- Joins a robot's lower rod to its tool plate. Datum: wrist pin axis and the rod's middle plane; x points outward.
- Tool plate: top face 14 mm below the axis, edge at x 11. M5 screws come up at x -18.5, ±7 mm from the middle plane, and enter 7.5 mm; 4 mm dowels, 3.5 mm proud, at x -26.5, ±9.
- Rod's eye: 14 mm thick, 12 mm radius; with its spacer it bears on a face 7.5 mm from the middle. It swings between 12° and 96° above level.
- Pin: 10 mm; its 13.8 mm head bears 12 mm from the middle and is 2 mm high. From the other side comes a cap, 16 mm across, ending at 14 mm, that must slide.
- Pull: 0.6 kN in work, 1.4 kN at a stop.
- 80 a year.

I want a fork that holds the pin without being squeezed. One cheek is bored 10 mm and takes the whole clamp between pin head and spacer. The other is bored 16 mm, and the cap slides in it. The lug is 28 mm wide, so head and cap end flush.

The slot is 15 mm wide and runs right through the base, an easy cut that also clears the eye. Screws and dowels therefore go into a solid heel behind it. The base reaches back to x -33. When 1.4 kN pulls at the pin, the lug pries about that heel, and the two M5 screws take 1.4 x 33 / 14.5 = 3.2 kN together, which they bear easily.

It is milled from 7075. The slot's mouth flares to lead the eye in. One dowel has a round hole, the other a short slot, so their spacing need not be exact.

The model, in CadQuery:

```python
"""Lug."""

import math
import cadquery as cq

PITCH = {5: 0.8, 6: 1, 8: 1.25, 10: 1.5, 16: 2}
TAP_DRILL = {5: 4.2, 6: 5, 8: 6.8, 10: 8.5, 16: 14}
LEAD = 0.4  # lead-in of threads and dowel holes
EDGE = 1
DOWEL_SLOT = 1  # of a pair of dowels, the first stands in a slot that is H7 wide and so much longer
EYE_BEARING = (10, 19, 5)
PIN_D = EYE_BEARING[0]
PAIR = EYE_BEARING[2]
SPACER_L = 2.5
FORK = PAIR + SPACER_L
LUG_R, LUG_BASE, LUG_HEEL = 11, 14, 33
LUG_HALF, LUG_SLOT = 14, 13.5
LUG_SCREWS = [(18.5, -7), (18.5, 7)]
LUG_DOWELS, LUG_DOWEL, LUG_DOWEL_L = [(26.5, -9), (26.5, 9)], 4, 8
LUG_THREAD = 8.8
TALL_TOE = 87
FLUSH_D = 14
FLUSH_HEAD = 2
CAP_D = 16


def lug_outline():
    """The eye and the heel's round corner, joined by their common tangent."""
    x, y, r = 3 - LUG_HEEL, 2 - LUG_BASE, 3
    out = math.atan2(y, x) - math.acos((LUG_R - r) / math.hypot(x, y))
    c, s = math.cos(out), math.sin(out)
    return (
        cq.Workplane("XY")
        .moveTo(-LUG_HEEL, -LUG_BASE)
        .lineTo(LUG_R, -LUG_BASE)
        .lineTo(LUG_R, 0)
        .tangentArcPoint((LUG_R * c, LUG_R * s), relative=False)
        .lineTo(x + r * c, y + r * s)
        .tangentArcPoint((-LUG_HEEL, y), relative=False)
        .close()
    )


def drilled(body, places, d, depth):
    """Holes in the base; the places are (distance towards the heel, z)."""
    base = cq.Workplane("ZX", origin=(0, -LUG_BASE, 0))
    return body.cut(base.pushPoints([(w, -x) for x, w in places]).circle(d / 2).extrude(depth))


side = [(-LUG_SLOT, FORK), (LUG_R - EDGE, FORK), (LUG_R + EDGE, FORK + 2 * EDGE)]
fork = (
    cq.Workplane("XZ")
    .polyline([(x, -z) for x, z in side] + side[::-1])
    .close()
    .extrude(TALL_TOE, both=True)
)
lug = lug_outline().extrude(LUG_HALF, both=True).cut(fork)

# The hole in the upper cheek, with a lead-in
lug = lug.cut(cq.Workplane("XY").circle(CAP_D / 2).extrude(LUG_HALF))
lug = lug.faces(">Z").edges(cq.selectors.NearestToPointSelector((0, 0, LUG_HALF))).chamfer(LEAD)

# The hole in the cheek that takes a wrist pin's head
cheek = cq.Workplane("XY", origin=(0, 0, -LUG_HALF))
lug = lug.cut(cheek.circle(PIN_D / 2).extrude(LUG_HALF))
lug = lug.cut(cheek.circle(FLUSH_D / 2).extrude(FLUSH_HEAD))

# Threads
lug = drilled(lug, LUG_SCREWS, 5, LUG_THREAD)
lug = drilled(lug, LUG_SCREWS, TAP_DRILL[5], LUG_THREAD + 2 * PITCH[5])

# For two dowels: the round hole places the piece, and the slot only keeps it from turning.
slot_x, slot_z = LUG_DOWELS[0]
lug = lug.cut(
    cq.Workplane("ZX", origin=(-slot_x, -LUG_BASE, slot_z))
    .slot2D(DOWEL_SLOT + LUG_DOWEL, LUG_DOWEL)
    .extrude(LUG_DOWEL_L / 2)
)
lug = drilled(lug, LUG_DOWELS[1:], LUG_DOWEL, LUG_DOWEL_L / 2)
lug = drilled(lug, LUG_DOWELS[1:], LUG_DOWEL - 0.2, LUG_DOWEL_L / 2 + 1)

# Lead-ins of all the holes in the base
mouths = cq.selectors.BoxSelector((-30, -LUG_BASE - 1, -12), (-15, -LUG_BASE + 1, 12))
lug = lug.faces("<Y").edges(mouths).chamfer(LEAD)

result = lug
```
